- Hangs under a moving carriage and guides a sampling needle up and down.
- Datum: the needle's axis, and the carriage's underside as zero height. x is to the right, y to the back.
- The piece's right face lies at x = -16.
- On it: a 9 mm rail at y = -14, screwed at heights -40.5 and -80.5, with a block 20 wide; and a home sensor 8 wide, screwed at y = 4.5, height -18.5.
- A plastic foot that strips vials off the needle: two M3 screws from the left, y = ±5, height -103.3.
- The carriage takes two M3 screws from above at x = -19, y = -21 and -8.
- Stripping pushes the foot up with 40 N on the needle's axis.
- Vial caps pass at -114.8; the case wall is at x = -30.8.
- 400 a year.

The piece rides on the carriage, so it should be light, and the rail needs one flat face. Flat bar of 6061-T6, milled, gives both.

The stripping force acts 19 from the plate's middle: 40 x 19 = 760 N mm. Across the 36 x 6 section that is 760 / 216 = 3.5 MPa, and the foot moves about 0.1 mm. Strength isn't the limit. The 6 mm thickness comes from the top edge, where M3 threads 7 deep leave 1.5 of metal on either side.

The width runs from y = -26 to 10, just enough to back the rail's block and the sensor. The plate ends at -110.3, which keeps it 4.5 above the vial caps.

Rail and sensor screw into M3 threads in the plate. The foot's screws pass through clear holes of 3.4 from the left.

The part in CadQuery (millimetres):

```python
"""Z column, drawn about the needle's axis.

Heights count from the underside of the module's frame: the carriage's underside, zero in the brief, lies at HEAD_Z = 167.5.
"""

import math
import cadquery as cq

SHEET = 1.52
COVER_T = 1.21
INSET = 1  # of the steel case behind the frame
DECK_STANDOFF = 15
DECK = INSET + DECK_STANDOFF + COVER_T
RACK_Z = DECK + SHEET
RAILS = {"MGN12": (12, 8, 27, 35, 13, 15, 20, (-115, -40, 60, 135)),
         "MGN9": (9, 6.5, 20, 29, 10, 10, 15, (22, 62))}
ARM_Z = 187
HEAD_T = 6.5
HEAD_Z = ARM_Z - RAILS["MGN12"][4] - HEAD_T
COLUMN_X = -16
COLUMN_T = 6
COLUMN_SCREW_Y = (-21, -8)
Z_RAIL_Y = -14
Z_BLOCK = 149
FOOT_Z = RACK_Z + 38.5
FOOT_SCREW_Y = (-5, 5)
Z_SENSOR_AT = (4.5, Z_BLOCK)
PITCH = {3: 0.5}
TAP_DRILL = {3: 2.5}
CLEAR = {3: 3.4}
POINT = 1 / math.tan(math.radians(59))  # of a 118 degree drill, for each mm of radius


def tapped(d, depth):
    """Blind threads, drilled three pitches deeper."""
    r = TAP_DRILL[d] / 2
    drill_depth = round(depth + 3 * PITCH[d], 1)
    return (
        cq.Workplane("XZ")
        .polyline([(0, 0), (d / 2, 0), (d / 2, -depth), (r, -depth),
                   (r, -drill_depth), (0, -drill_depth - POINT * r)])
        .close()
        .revolve(360, (0, 0), (0, 1))
    )


def rail_holes(size):
    return RAILS[size][7]


side = cq.Workplane("YZ", origin=(COLUMN_X, 0, 0))

column = (
    cq.Workplane("XY", origin=(COLUMN_X - COLUMN_T, -26, FOOT_Z))
    .box(COLUMN_T, 36, HEAD_Z - FOOT_Z, centered=False)
    .copyWorkplane(side)
    .pushPoints([(Z_RAIL_Y, Z_BLOCK - u) for u in rail_holes("MGN9")] + [Z_SENSOR_AT])
    .hole(3)
    .copyWorkplane(side)
    .pushPoints([(y, FOOT_Z + 7) for y in FOOT_SCREW_Y])
    .hole(CLEAR[3])
)
for y in COLUMN_SCREW_Y:
    column = column.cut(tapped(3, 7).translate((COLUMN_X - COLUMN_T / 2, y, HEAD_Z)))

result = column
```
